This hub carries the crank of a grill's winch and clamps its brake: raising the load screws it inward against a dry bronze washer, 84 mm across with a 30.4 mm bore. From the washer's outer face, a 30 mm sleeve reaches 1.8 mm outward; a greased bronze screw, three-start Tr 20 with 12 mm lead, runs from 11.8 to 31 mm and ends in a stop washer of 24 mm diameter. The hub may back off by 1 mm. The crank arm, 9.5 mm thick and bored to suit, has its inner face at 25 mm. The brake must hold 31 N m with friction of 0.2 at the washer and 0.12 in the thread. It stands outdoors; 150 a year.

To lock, the washer must resist more torque than the thread passes on. The thread gives 9 mm x tan(12.0° + 7.1°) = 3.1 mm per newton of clamp.

- **Clamp face:** an 84 mm flange, recessed 1 mm deep to 68 mm diameter, so that only the rim presses. At its mean radius of 38 mm it resists 0.2 x 38 = 7.6 mm, over twice what is needed.
- **Thread:** 18 mm long, between a 31 mm bore that clears the sleeve and a 26 mm bore for the stop washer. That second bore's floor lies at 30 mm, which leaves the 1 mm of back-off, or 30 degrees.
- **Arm seat:** a 40 mm boss ends at 25 mm, and a 32 mm spigot goes through the arm and stands 3.5 mm proud for the weld.

It is turned from both ends in stainless 304, which runs well against the bronze screw.

CAD program (CadQuery, mm):

```python
"""Crank hub."""

from math import radians, tan
import cadquery as cq

STRIP = 3.04
PLATE, THICK = 4.76, 6.35
POST_X = 554
POST_D = 35
HUB_X = POST_X + POST_D / 2 + 1
HUB_D = 40
HUB_BOSS = 12
DISC_D = 84
SCREW_PITCH = 4
STARTS = 3
NUT_CORE = 16
NUT_ROOT = 20.5
SCREW_LEAD = STARTS * SCREW_PITCH
THREAD_ANGLE = 30
THREAD_TIP = 1.5
NUT_L, NUT_FLANGE, NUT_BOSS, NUT_SPIGOT, NUT_BORES, BACK_OFF = 38, 6, 25, 32, ((31, 12), (26, 8)), 1
RECESS_D, RECESS_L = 68, 1  # the nut's face is recessed, so that it presses the washer only at the rim
RATCHET_X = HUB_X + HUB_BOSS + THICK + STRIP
NUT_X = RATCHET_X + PLATE + STRIP
HUB_L = NUT_X + NUT_L - NUT_BORES[1][1] + BACK_OFF - HUB_X


def thread_grooves(root, mouth, top):
    """The grooves of the brake's thread, one turn each, from a height downward; root and mouth are diameters."""
    half = THREAD_TIP / 2 + abs(mouth - root) / 2 * tan(radians(THREAD_ANGLE / 2))
    helix = cq.Wire.makeHelix(SCREW_LEAD, SCREW_LEAD, root / 2)
    groove = (
        cq.Workplane("XZ")
        .polyline([(root / 2, -THREAD_TIP / 2), (mouth / 2, -half), (mouth / 2, half), (root / 2, THREAD_TIP / 2)])
        .close()
        .sweep(cq.Workplane(obj=helix), isFrenet=True)
    )
    return [groove.translate((0, 0, top - k * SCREW_PITCH)) for k in range(3 * STARTS)]


(inner_d, inner_l), (outer_d, outer_l) = NUT_BORES
hub = cq.Workplane("XY")
for d, length in ((DISC_D, NUT_FLANGE), (HUB_D, NUT_BOSS), (NUT_SPIGOT, NUT_L)):
    hub = hub.union(cq.Workplane("XY").circle(d / 2).extrude(length))
for d, depth in ((inner_d, inner_l), (RECESS_D, RECESS_L)):
    hub = hub.cut(cq.Workplane("XY").circle(d / 2).extrude(depth))
hub = hub.faces(">Z").workplane(origin=(0, 0, NUT_L)).cboreHole(NUT_CORE, outer_d, outer_l)
for groove in thread_grooves(NUT_ROOT, NUT_CORE - 1, HUB_X + HUB_L - NUT_X - SCREW_PITCH / 2):
    hub = hub.cut(groove)

result = hub
```
